The last link of a robot hand's thumb, moved by a small worm gear motor. Datum: the middle of the knuckle axis, x along the axis; the thumb points down and closes toward −y.

- The motor's head lies in the middle of the knuckle, between x −4.5 and 4.4. Below the axis nothing on it reaches further than 8.5 from the axis; above, it runs up to the motor's body, 12 wide.
- Its hub has a 5 mm square hole. A key 5 × 5 × 16 goes through it and must turn the link.
- The motor's body, 12 wide, starts 9 above the axis. Travel: 50° open to 70° closed.
- Torque: 0.7 N m, 1.5 at peak.
- A rubber pad, 11 × 13 × 1, goes on the closing side, its middle about 22 below the axis.
- It handles totes beside people, so no sharp edges.
- 80 a year.

The key does the work of a shaft, so the link is a fork that straddles the motor's head. Each cheek has a square hole of 5.1, and the key is bonded in with 0.1 of play.

The fork's gap is 9.4 wide and 9.5 deep from the axis, 1 more than the head's longest radius below it. The link is 15.6 wide, which leaves cheeks of 3.1 and hides all but 0.2 of the key at each end. The chamfer on the key's ends, below, leaves it 3 to bear on in each cheek. At 1.5 N m the square's edges press there with roughly 30 MPa, which PA12 bears for short peaks.

Round the knuckle the link has R7, so it turns 2 clear of the motor's body. It tapers to R5.5 at 30 below the axis. The straight between those two curves is the gripping face. The outer edges are rounded by 2, which leaves a flat of 11.6 for the 11 mm pad. The fork's gap is cut after that and would leave sharp edges, so they get a radius of 0.5. The gap's inner corners get the same, so that the rounding runs on round them; at the head's edge this takes 0.1 of the 1 that is free below it. The key's square ends stand 0.2 proud and would be sharp too, so the key's designer is asked for a chamfer of 0.3 on both. The model below doesn't include the key.

Powder printing makes the square holes without broaching.

The model, in build123d:

```python
"""Thumb tip."""

import math
from build123d import *

SUB = Mode.SUBTRACT


def block(x, y, z):
    """A box between pairs of limits."""
    x, y, z = sorted(x), sorted(y), sorted(z)
    return Solid.make_box(x[1] - x[0], y[1] - y[0], z[1] - z[0], Plane(origin=(x[0], y[0], z[0])))


def in_space(axis, at, u, v):
    return Vector({"x": (at, u, v), "y": (u, at, v), "z": (u, v, at)}[axis])


def outline(axis, at, circles):
    """The face inside a belt laid anticlockwise round circles (u, v, radius). A hollow corner has a negative radius, a sharp one none; u and v are the other two of x, y, z."""
    circles = [(*c, 0)[:3] for c in circles]
    spot = lambda c, angle: in_space(axis, at, c[0] + c[2] * math.cos(angle), c[1] + c[2] * math.sin(angle))
    if len(circles) == 1:
        return Face(Wire([Edge.make_circle(circles[0][2], Plane(origin=in_space(axis, at, *circles[0][:2]), z_dir=in_space(axis, 1, 0, 0)))]))
    pairs = list(zip(circles, circles[1:] + circles[:1]))
    normals = [math.atan2(b[1] - a[1], b[0] - a[0]) - math.acos((a[2] - b[2]) / math.dist(a[:2], b[:2])) for a, b in pairs]
    edges = []
    for (a, b), before, after in zip(pairs, normals[-1:] + normals[:-1], normals):
        turn = (after - before) % math.tau - math.tau * (a[2] < 0)
        if a[2]:
            edges.append(Edge.make_three_point_arc(spot(a, before), spot(a, before + turn / 2), spot(a, after)))
        edges.append(Edge.make_line(spot(a, after), spot(b, after)))
    return Face(Wire(edges))


def slab(axis, span, circles, mode=Mode.ADD):
    """Extrudes an outline along an axis between two limits."""
    return extrude(outline(axis, min(span), circles), max(span) - min(span), dir=in_space(axis, 1, 0, 0), mode=mode)


FINGER_W, FINGER_R, GAP = 7.8, 7, (-4.7, 4.7)
GAP_FLOOR, GAP_ROUND = -FINGER_R - 2.5, 0.5  # the radius is that of the gap's edges and of its inner corners
KEY = 5
GLUE = 0.1
KEY_SEAT = (-(KEY + GLUE) / 2, (KEY + GLUE) / 2)
THUMB_TIP = 30
THUMB_BONE = [(0, 0, FINGER_R), (-3, -THUMB_TIP, 5.5)]


def knuckle_fork(part):
    """The gap's edges are rounded before the key's holes are cut, which stay sharp round the key."""
    (left, right), r = GAP, GAP_ROUND
    slab("y", (-20, 20), [(left + r, GAP_FLOOR + r, r), (right - r, GAP_FLOOR + r, r), (right, 20), (left, 20)], SUB)
    across = part.edges().filter_by(Axis.Y, reverse=True)  # without the seams of the inner corners
    fillet([edge for edge in across if abs(edge.center().X) < right + 0.01 and edge.center().Z > GAP_FLOOR - 0.01], r)
    add(block((-10, 10), KEY_SEAT, KEY_SEAT), mode=SUB)


def finger_bone(circles):
    """A phalanx: its side outline, over the finger's width."""
    slab("x", (-FINGER_W, FINGER_W), circles)


with BuildPart() as tip:
    finger_bone(THUMB_BONE)
    fillet(tip.faces().filter_by(Axis.X).edges(), 2)
    knuckle_fork(tip)

result = tip.part
```
